Each driven wheel of our warehouse robot hangs on a swinging plate that a coil spring presses down. Design the post that stands inside that spring and ends the swing. Two per robot, 24 a year.

Heights are from the top of the cart's 5 mm floor plate, on which the post stands; an M8 screw comes up through the plate. The spring's seat is a 10 mm plate with a 28 mm hole round the post. At rest it lies from 52 to 62 mm up. It swings about a pivot 350 mm to the side and 35 mm up, and must be stopped after 3° each way. That is 19.4 mm, measured 370 mm from the pivot.

Above the seat, a cap with a 40 mm guide is drawn down onto the post's top by a nut on an M8 rod, which screws 14 mm into the post. The guide's lower face is the upper stop. The spring pulls on the rod with up to about 800 N.

The post does three jobs: it stops the seat going down, sets the height of the cap that stops it going up, and ties the cap to the floor. One turned piece of S235 does all three, zinc plated.

The lower stop is a shoulder. The foot is 40 mm across and ends at 52 − 19.4 = 32.6 mm. Its rim overlaps the seat's 28 mm hole by 6 mm all round.

Above it the stem is 20 mm, which leaves 4 mm of air in that hole. The seat moves on an arc and shifts sideways by less than 2 mm, so it never rubs.

The stem ends at 62 + 19.4 = 81.4 mm. The cap lands there, so its guide stops the seat without any adjustment.

Both ends are tapped M8, 16 mm deep, for the floor screw and the rod. At 800 N an M8 thread carries about 22 MPa.

A bump that drives the seat against the guide adds to this. Take half of the 480 kg robot on one wheel, doubled for shock: 4700 N, 200 mm from the pivot. The spring balances 1400 N of it, and the other 3300 N reach the guide's rim, 370 mm out, as 1.8 kN. There they pry the cap over the stem's edge, which pulls the rod with 3.1 times as much. With the spring that makes about 6.35 kN, or 174 MPa. Even a rod of class 4.6 yields only at 240 MPa, so it holds.

The part in OpenSCAD (millimetres):

```openscad
// Spring post. It stands along z; z = 0 is the height of the wheel's axle at rest, 65 mm above the top of the floor plate.

$fn = 96;
eps = 0.01;

PITCH = 1.25;  // M8
LEAD_IN = 0.5;

FLOOR = [30, 35];
WHEEL_D = 200;
PIVOT = [200, -30];
SWING = 3;
SPRING_AT = [-150, 40];
SPRING_SEAT = [-13, -3];
SPRING_GUIDE = 40;
SPRING_STEM = 20;
SEAT_TRAVEL = round((PIVOT[0] - SPRING_AT[0] + SPRING_GUIDE / 2) * tan(SWING) * 10) / 10;  // to the post's foot and to the cap's guide
POST_TOP = SPRING_SEAT[1] + SEAT_TRAVEL;
SPRING_ROD = [8, 160, 14];  // thread, length, depth in the post: its nut draws the cap down

foot = FLOOR[1] - WHEEL_D / 2;
thread = SPRING_ROD[0];
deep = SPRING_ROD[2];

// A shaft of two lands, chamfered at both ends.
module post() {
    shoulder = SPRING_SEAT[0] - SEAT_TRAVEL;
    r0 = SPRING_GUIDE / 2;
    r1 = SPRING_STEM / 2;
    rotate_extrude()
        polygon([
            [0, foot],
            [r0 - LEAD_IN, foot],
            [r0, foot + LEAD_IN],
            [r0, shoulder],
            [r1, shoulder],
            [r1, POST_TOP - LEAD_IN],
            [r1 - LEAD_IN, POST_TOP],
            [0, POST_TOP]
        ]);
}

// A threaded hole down from z = 0, with the core drilled two pitches deeper.
module tapped(d, depth, pitch = PITCH) {
    translate([0, 0, -depth])
        cylinder(d = d, h = depth + eps);
    translate([0, 0, -depth - 2 * pitch])
        cylinder(d = d - pitch, h = depth + 2 * pitch);
}

difference() {
    post();
    translate([0, 0, foot])
        rotate([180, 0, 0])
            tapped(thread, deep + 2);
    translate([0, 0, POST_TOP])
        tapped(thread, deep + 2);
}
```
